This deck of a small quadcopter closes the arm clamp from above and carries the electronics. Origin midway between the arm bolts, y rearward, mm.

- Arm bolts: 9.9 mm sleeves at (±20, 0), under 12.2 mm flanges.
- Circuit boards: four M3 screws on a 20 mm square about the origin.
- Arm screws: M2 press nuts at (±8, 0), with 4.3 mm knurled shanks 1.4 mm long.
- Standoffs, held by M2 screws: (±8.3, 22.5) and (±6, 68.5).
- Wire looms pass through within 5 mm of the centre line, from y 20 to 25.
- A 9 W video unit sits above y 26 to 59 and needs air from below. Its screw heads, 3 mm across, hang at x ±12.75, y 29.75 and 55.25, level with this deck.
- A buzzer's seat, 17 mm wide, lies against the underside from y 37.3 to 65.3 and is closed by this deck.
- Load: 9 N down on each pair of standoffs.
- Build rate: 1,000 a year.

The deck is a tail cantilevered from the arm clamp, and it has to stay narrow. I rout it from 1.5 mm 7075-T6 in one set-up.

Behind the boards it is 21.4 mm wide, so the video unit's screw heads hang beside it with 0.55 mm to spare. The worst section is at the front standoff holes, where the loom window and the holes leave 8.8 mm of width. There 9 N at the tail gives 9 x 46 / (8.8 x 1.5² / 6) = 125 MPa, about a quarter of yield.

The press nuts get 4.2 mm holes, 0.1 mm under their knurl. Their shanks are 1.4 mm long, so they stay within the plate and the arm lies flat against it.

Triangular windows under the video unit save mass, and the ribs between them run as a truss. They let air through only ahead of y 37.3, about a quarter of their area, because the buzzer's seat covers the rest. Measure the video unit's temperature at 9 W, with the buzzer fitted, before the first batch.

CAD program (CadQuery, mm):

```python
"""Middle plate."""

import math
import cadquery as cq

PLATE_T = 1.5
BOLT_X, BOLT_HOLE = 20, 10                  # a bicycle chainring bolt's sleeve, 0.1 clear
ARM_SCREW_X = 8                             # M2 through each arm's tongue
STACK = 20
M2_HOLE, M3_HOLE = 2.2, 3.2
PRESS_NUT_HOLE = 4.2
MID_POST = (8.3, 22.5)
REAR_POST = (6, 68.5)
MIDDLE_OUTLINE = [(5.6, -8.5, 2), (7.2, -13.4, 2.4), (13.2, -13.4, 3), (14.6, -8, 2), (28, -8, 8), (28, 6, 5), (17, 12.5, 14), (11.4, 21, 12), (10.7, 28, 20), (10.7, 55, 10), (9, 60, 10), (9, 71.5, 2.8), (3.8, 71.5, 2.6), (2, 69.5, 1.5)]
MIDDLE_WINDOWS = [[(-5, 19, 1.5), (5, 19, 1.5), (4.4, 27, 2), (0, 33, 1.2), (-4.4, 27, 2)], [(-6.5, 46, 1), (0, 37.5, 1), (6.5, 46, 1)],
                  [(-6, 49, 1), (6, 49, 1), (0, 56, 1)], [(-4.4, 65.5, 1), (0, 59.5, 1), (4.4, 65.5, 1)]]
MIDDLE_SIDE = [[(7.9, 28.4, 1), (7.9, 43.1, 1), (2.6, 35.5, 1)], [(7.5, 51.1, 1), (6.4, 63, 1), (2.2, 57.6, 1)]]


def rounded(corners):
    """A flat outline through corners (x, y, radius)."""
    points, turns = [cq.Vector(x, y) for x, y, _ in corners], []
    for k, (p, (_, _, r)) in enumerate(zip(points, corners)):
        a, b = (points[k - 1] - p).normalized(), (points[(k + 1) % len(points)] - p).normalized()
        half = a.getAngle(b) / 2
        run = r / math.tan(half)
        turns.append((p + a * run, p + (a + b).normalized() * (r / math.sin(half) - r), p + b * run))
    last = turns[-1][2]
    outline = cq.Workplane("XY").moveTo(last.x, last.y)
    for start, middle, end in turns:
        outline = outline.lineTo(start.x, start.y).threePointArc((middle.x, middle.y), (end.x, end.y))
    return outline.close()


def flipped(corners):
    return [(-x, y, r) for x, y, r in reversed(corners)]


def whole(half):
    """A symmetric outline from its half on +x."""
    return half + [c for c in flipped(half) if c[0]]


def pair(x, y):
    return [(x, y), (-x, y)]


plate = rounded(whole(MIDDLE_OUTLINE)).extrude(PLATE_T)
for window in [*MIDDLE_WINDOWS, *MIDDLE_SIDE, *map(flipped, MIDDLE_SIDE)]:
    plate = plate.cut(rounded(window).extrude(PLATE_T))

result = (
    plate.faces(">Z").workplane(origin=(0, 0, 0))
    .pushPoints(pair(BOLT_X, 0)).hole(BOLT_HOLE)
    .rarray(STACK, STACK, 2, 2).hole(M3_HOLE)                              # the 20 x 20 stack pattern
    .pushPoints(pair(ARM_SCREW_X, 0)).hole(PRESS_NUT_HOLE)
    .pushPoints(pair(*MID_POST) + pair(*REAR_POST)).hole(M2_HOLE)
)
```
